Between a positioner's spindle and its work table we need a round plate for the table to stand on. Positions are from the table's axis. Four table feet, each 100 mm radially by 120 across, stand on it at a radius of 466 mm, at 45, 135, 225 and 315 degrees. Through each foot's centre goes an M20 stud, and 40 mm beside it, tangentially, a 20 mm dowel. From below the plate is carried by a tube, 273 mm outside with a 10 mm wall, and by eight 20 mm ribs out to a radius of 495, the first at 22.5 degrees. Eight spindle screws, whose heads reach a radius of 108 mm, must be tightened from above. The table tilts by up to 135 degrees, so each foot presses or pulls with up to 26 kN; with the table upright and the load off centre, a dowel takes up to 17 kN sideways. The feet need one true plane. 25 a year.

The feet set the size. Their outer corners lie about 520 mm from the axis, so the plate is 1,040 mm across. The centre hole is 233 mm, wide enough for a key to reach all eight spindle screws, with a ledge left over the tube for its weld.

Every foot stands midway between two ribs, so the plate itself must carry 26 kN across the bay. I use S355 and start from 25 mm plate: welding on the ribs will warp it, and 3 mm comes off afterwards to give the feet one plane. That leaves 22 mm. If only the outer 104 mm, less the stud's hole, carried the foot and merely rested on the ribs' ends, 379 mm apart, it would bend to 313 MPa, and such plate yields at 345. The real plate is wider and welded down, so it bears less.

The four bays without a foot carry little, so each gets a 190 mm window at a radius of 340 mm. Together they save about 20 kg.

Studs pass through 22 mm clearance holes, because the dowels do the locating: 17 kN on a 20 mm dowel is 54 MPa. The outline is laser-cut; stud holes are drilled and dowel holes reamed after facing, together with the table's feet.

CAD program (build123d, mm):

```python
"""Faceplate."""

from math import cos, radians, sin
from build123d import *

BASE = (Align.CENTER, Align.CENTER, Align.MIN)
CLEAR = {3: 3.4, 4: 4.5, 5: 5.5, 6: 6.6, 8: 9, 10: 11, 12: 13.5, 16: 17.5, 20: 22}  # ISO 273 medium


def polar(r, angle, about=(0, 0)):
    return about[0] + r * cos(radians(angle)), about[1] + r * sin(radians(angle))


def circle_of(r, count, first=0, about=(0, 0)):
    return [polar(r, first + 360 * k / count, about) for k in range(count)]


FACING = 3  # comes off the faceplate after welding
FACEPLATE_R = 520
FACEPLATE_T = 25 - FACING
SPACER_R = 466
SPACER_WAYS = (45, 135, 225, 315)
DOWEL_D = 20
SPACER_DOWEL = 40
HUB_D, HUB_WALL = 273, 10
FACEPLATE_HOLE = HUB_D - 4 * HUB_WALL
FACEPLATE_WINDOW, FACEPLATE_WINDOWS = 190, circle_of(340, 4)  # in the bays that carry no spacer
STUDS = [polar(SPACER_R, way) for way in SPACER_WAYS]
TABLE_DOWELS = [polar(SPACER_DOWEL, way + 90, stud) for way, stud in zip(SPACER_WAYS, STUDS)]

with BuildPart() as piece:
    Cylinder(FACEPLATE_R, FACEPLATE_T, align=BASE)
    Hole(FACEPLATE_HOLE / 2)
    for d, places in ((FACEPLATE_WINDOW, FACEPLATE_WINDOWS), (CLEAR[20], STUDS), (DOWEL_D, TABLE_DOWELS)):
        with Locations(*places):
            Hole(d / 2)

result = piece.part
```
